An aileron servo rides on a small hatch in a drone wing's lower skin. The skin is 0.8 mm thick and cannot hold screws, so something must seat the hatch.

- The hatch is 58 mm along the span by 78 along the chord, 1.5 thick, with 5 mm corners. It should lie nearly flush outside. Its middle is 1,130 mm from the aircraft's middle and about 73 mm ahead of the aileron's hinge line.
- Four 2.2 × 6.5 mm tapping screws hold it, at ±22 and ±34.5 mm from its middle.
- Servo and posts on the hatch need an opening of 50 × 60 mm.
- The skin is flat there, and has a window 59 × 79 mm. The part is bonded inside it. The servo's shaft must run parallel to the hinge line, and so the hatch lies 0.4° askew to the skin along the span.
- The stalled servo pulls with 67 N along the chord, about 19 mm below the hatch's inner face.
- −10 to +40 °C, some damp.

The need is 100 a year, for the right wing.

Both faces of this part are flat, but the hatch's seat lies 0.4° askew to the skin, in a recess 0.2 to 0.6 mm deep. Plywood would have to be milled aslant. At 100 a year nylon powder printing gives both faces at once, without a tool, and PA12 holds tapping screws well.

The frame is 66 × 85 mm outside, so it overlaps the skin by 3 to 3.5 mm all round for the bond. A recess of 58.6 × 78.6 mm takes the hatch. In the middle its seat lies 1.3 mm under the surface, which leaves the 1.5 mm hatch 0.2 mm proud there. Being askew, the hatch is flush at its inboard edge and 0.4 mm proud at its outboard one.

The window is 51 × 61 mm, and so most of the seat lies at the two ends, where the screws are. Each screw gets a 1.7 mm pilot hole through 6 mm of nylon, enough for the 5 mm of thread that pass the hatch. At stall the tilt is 67 × 0.019 = 1.3 N m. Over 69 mm that pulls each of two screws with about 9 N, and each of the four also takes 17 N sideways.

The part in build123d (millimetres):

```python
"""Right servo frame, as it lies in the wing.

x runs outward from the aircraft's middle, y forward from the leading edge at the wing's root, z up from the chord plane; the hatch lies below."""

import functools
import math
from collections import namedtuple
from build123d import *

SPAN = 3600
SEAM = 0.075  # half the bond line between two half shells
BOND = 0.08  # bond line round ribs, frames and blocks
JOINT_GAP = 0.5  # between parts that come apart in the field
SKIN = 0.8  # birch aircraft plywood, sealed on both faces
EDGE = 0.75  # half the trailing edge's thickness, where the skins are bonded together
WING_UPPER, WING_LOWER = (0.1, 0.32, 0.72), (0.04, 0.15, 0.28)  # height, crest, start of the straight flank, in chords
ROOT_CHORD, JOINT_X, TIP_X = 400, 670, 1700
TIP_ROWS = [(1700, -65, -362, 0), (1722, -68, -361, 0), (1745, -82, -360, 0), (1763, -112, -360, 1), (1777, -165, -359, 6), (1789, -250, -358, 15),
            (SPAN / 2, -346, -358, 28)]  # x, leading edge, trailing edge, rise
Panel = namedtuple("Panel", "x0 lead0 chord0 x1 lead1 chord1 upper lower")
OUTER = Panel(JOINT_X + JOINT_GAP / 2, 0, ROOT_CHORD, TIP_X, TIP_ROWS[0][1], TIP_ROWS[0][1] - TIP_ROWS[0][2], WING_UPPER, WING_LOWER)
Flap = namedtuple("Flap", "panel x0 y0 x1 y1 link hinges")  # ends of the hinge line; x of the horn; x of the hinges
AILERON = Flap(OUTER, 892, -320, TIP_X, -310, 1150, (940, 1190, 1420, 1655))
HINGE_DEPTH = 2.5
ROD_L = 64
ARM_T = 3
SERVO_W = 20
SERVO_AXIS = 10.1
SERVO_ARM_Z = 13.4
SERVO_LIFT = SERVO_W / 2 + 0.5  # output above the hatch
LID = (58, 78)
LID_SINK = 1.3
LID_SCREWS = (44, 69)
LID_WINDOW = (51, 61)
LID_FRAME = (66, 85, 6)
LID_EARS_X = 4.5  # the ears' underside, from the hatch's middle
BASE = (Align.CENTER, Align.CENTER, Align.MIN)
SIDES = (-1, 1)


def curve(points):
    return Edge.make_spline([Vector(p) for p in points], parameters=list(range(len(points))))


def closed(*runs):
    """A wire of curves through runs of points, with straight lines from each run to the next."""
    edges = []
    for run, following in zip(runs, runs[1:] + runs[:1]):
        edges += [curve(run)] if len(run) > 1 else []
        if math.dist(run[-1], following[0]) > 1e-6:
            edges.append(Edge.make_line(run[-1], following[0]))
    return Wire(edges)


def slab(x0, x1, y0, y1, z0, z1):
    return Solid.make_box(x1 - x0, y1 - y0, z1 - z0, Plane((x0, y0, z0)))


def toward(origin, z, x=None):
    """The place at origin whose z axis points along z."""
    return Plane(Vector(origin), x_dir=x, z_dir=z).location


def point(place, *p):
    return (place * Pos(*p)).position


def way(place, *v):
    return point(place, *v) - place.position


def station(panel, x):
    t = (x - panel.x0) / (panel.x1 - panel.x0)
    return panel.lead0 + (panel.lead1 - panel.lead0) * t, panel.chord0 + (panel.chord1 - panel.chord0) * t


def ordinate(u, chord, side):
    """Height and slope of one side at u chords: a round nose, a parabola over the crest, a straight flank."""
    top, crest, straight = side[0] * chord, side[1], side[2]
    if u < crest:
        t = u / crest
        return (top + EDGE) * (1.5 * t ** 0.5 - 0.5 * t ** 1.5), (top + EDGE) * 0.75 * (1 - t) / max(t, 1e-18) ** 0.5 / crest / chord
    k = top / ((straight - crest) * (2 - straight - crest))
    if u < straight:
        return EDGE + top - k * (u - crest) ** 2, -2 * k * (u - crest) / chord
    return EDGE + 2 * k * (straight - crest) * (1 - u), -2 * k * (straight - crest) / chord


def flank(panel, x, up, inset=0.0, last=1.0, first=0.0):
    """Points of the upper (up = 1) or lower (-1) surface at x, from the nose aft, inset under the outside."""
    lead, chord = station(panel, x)
    points = []
    for u in ((first ** 0.5 + (last ** 0.5 - first ** 0.5) * k / 26) ** 2 for k in range(27)):
        z, slope = ordinate(u, chord, panel.upper if up > 0 else panel.lower)
        sink = inset / math.hypot(1, slope)
        points.append((x, lead - u * chord - sink * slope, up * (z - sink + SEAM)))
    return points


def height(panel, x, y, up, inset=0.0):
    lead, chord = station(panel, x)
    z, slope = ordinate((lead - y) / chord, chord, panel.upper if up > 0 else panel.lower)
    return up * (z - inset * math.hypot(1, slope) + SEAM)


def seat(panel, x, y, up=1, inset=0.0):
    """The place on a surface at x, y, with z square to it and upward."""
    at = lambda a, b: Vector(a, b, height(panel, a, b, up, inset))
    along, across = at(x + 1, y) - at(x - 1, y), at(x, y + 1) - at(x, y - 1)
    return toward(at(x, y), along.cross(across), along)


def profile(panel, x, inset=0.0, last=1.0, rise=0.0):
    """The whole section at x."""
    upper, lower = ([(a, b, c + rise) for a, b, c in flank(panel, x, up, inset, last)] for up in (1, -1))
    upper[0] = lower[0] = (x, upper[0][1], rise)
    return closed(upper[::-1], lower)


def swept(section, panel, x0, x1):
    """The solid through section(x) from x0 to x1."""
    if panel.chord0 == panel.chord1:
        return Solid.extrude(Face(section(x0)), (x1 - x0, 0, 0))
    count = max(round((x1 - x0) / 120), 1)
    return Solid.make_loft([section(x0 + (x1 - x0) * k / count) for k in range(count + 1)], ruled=count == 1)


def core(panel, x0, x1, inset=0.0, last=1.0):
    return swept(lambda x: profile(panel, x, inset, last), panel, x0, x1)


def hinge_at(flap, x):
    """The place on the hinge line at x: x along the line, y forward, z up."""
    a, b = (point(seat(flap.panel, u, v), 0, 0, -HINGE_DEPTH) for u, v in ((flap.x0, flap.y0), (flap.x1, flap.y1)))
    axis = (b - a).normalized()
    return toward(a + (b - a) * ((x - a.X) / (b.X - a.X)), Vector(0, 0, 1) - axis * axis.Z, axis)


@functools.cache
def lid_at(flap):
    """The servo hatch's place on the lower surface: z points into the wing, and the servo's output lies a rod's length from the hinge."""
    hinge, shift, y = hinge_at(flap, flap.link), -SERVO_ARM_Z - ARM_T / 2 - LID_EARS_X, ROD_L + SERVO_AXIS
    for _ in range(8):
        x0, y0, _ = point(hinge, shift, y, 0)
        under = hinge.inverse() * seat(flap.panel, x0, y0, -1, LID_SINK)
        normal = way(under, 0, 0, 1)
        lid = Pos(shift, y, under.position.Z) * Rot(math.degrees(math.atan2(-normal.Y, normal.Z)), 0, 0)
        output = point(lid, 0, -SERVO_AXIS, SERVO_LIFT)
        y += ROD_L - math.hypot(output.Y, output.Z)
    return hinge * lid


LID_HOLES = [(i * LID_SCREWS[0] / 2, j * LID_SCREWS[1] / 2) for i in SIDES for j in SIDES]


def lid_seat_cuts(flap):
    """The hatch's recess, the servo's window and four pilot holes."""
    with BuildPart() as cuts:
        with BuildSketch():
            RectangleRounded(LID[0] + 0.6, LID[1] + 0.6, 5)
        extrude(amount=-5)
        with BuildSketch():
            RectangleRounded(*LID_WINDOW, 1)
        extrude(amount=LID_FRAME[2] + 1)
        with Locations(*LID_HOLES):
            Cylinder(0.85, LID_FRAME[2] + 1, align=BASE)
    return lid_at(flap) * cuts.part


def lid_frame_block(flap):
    return lid_at(flap) * slab(-LID_FRAME[0] / 2, LID_FRAME[0] / 2, -LID_FRAME[1] / 2, LID_FRAME[1] / 2, -4, LID_FRAME[2])


flap = AILERON

with BuildPart() as frame:
    add(lid_frame_block(flap))
    add(core(flap.panel, flap.link - 80, flap.link + 39, SKIN + BOND, 0.9), clean=False, mode=Mode.INTERSECT)
    add(lid_seat_cuts(flap), mode=Mode.SUBTRACT)

result = frame.part
```
